A floor-cleaning robot drives on two wheels, and this is the running surface of one; 60,000 are needed a year. It sits on a nylon hub 15 mm wide, 57.0 mm across at the inboard face and tapering by 0.6 degrees a side toward the outboard face. Measured from the axle, the floor is 32.5 mm below and the housing's roof 34.7 mm above; the gear case stands 1 mm outboard of the hub. Each wheel carries up to 15 N and turns at 88 rpm, with peaks of 0.45 N m when it climbs an 18 mm sill. It runs on wet tiles, wood and rugs, and must not slip round on the hub.

Peak torque puts 0.45 / 0.0325 = 14 N on the tread, nearly the whole wheel load, so the surface has to be soft and has to bite on an edge. I mould TPE, in a grade that bonds to nylon, straight onto the hub. That holds the torque without glue or a stretched fit. The outside is 65 mm, which leaves about 4 mm of rubber. Two rows of 20 blocks stand half a pitch apart, so one row always has an edge near the sill. The grooves are 3 mm wide and 1.7 mm deep at the sides, and 2.2 mm of rubber stays under them. They run out to the sides and stop short of a narrow band at mid-width. The mould parts there, and each half draws off sideways without slides.

The part in CadQuery (millimetres):

```python
"""Tyre. Two rows of tread blocks, half a pitch apart.

The axle is the z axis, +z points outboard, and z = 0 is the face of the gear case."""

import math
import cadquery as cq

DEEP_DRAFT = 0.6
WHEEL_D = 65.0
WHEEL_W = 15.0
TYRE_SEAT_D = 57.0
TREAD_BLOCKS = 20
AXLE_Z = WHEEL_D / 2

WHEEL_Z0, WHEEL_Z1 = -1 - WHEEL_W, -1

middle = (WHEEL_Z0 + WHEEL_Z1) / 2
slope = math.tan(math.radians(DEEP_DRAFT))
edge_r = WHEEL_D / 2 - WHEEL_W / 2 * slope

# The tread falls away from the middle to both edges; the seat narrows outboard
tyre = (
    cq.Workplane("XZ")
    .polyline([
        (TYRE_SEAT_D / 2, WHEEL_Z0),
        (edge_r, WHEEL_Z0),
        (WHEEL_D / 2, middle),
        (edge_r, WHEEL_Z1),
        (TYRE_SEAT_D / 2 - WHEEL_W * slope, WHEEL_Z1),
    ])
    .close()
    .revolve(360, (0, 0), (0, 1))
)

# The gaps between the blocks stop 0.5 short of the middle
gaps = (
    cq.Workplane("XY", origin=(0, 0, WHEEL_Z0))
    .polarArray(AXLE_Z + 1.2, 0, 360, TREAD_BLOCKS)
    .rect(6, 3)
    .extrude(WHEEL_W / 2 - 0.5, taper=2)
)
outboard_gaps = gaps.mirror("XY", (0, 0, middle)).rotate((0, 0, 0), (0, 0, 1), 360 / TREAD_BLOCKS / 2)

result = tyre.cut(gaps).cut(outboard_gaps)
```
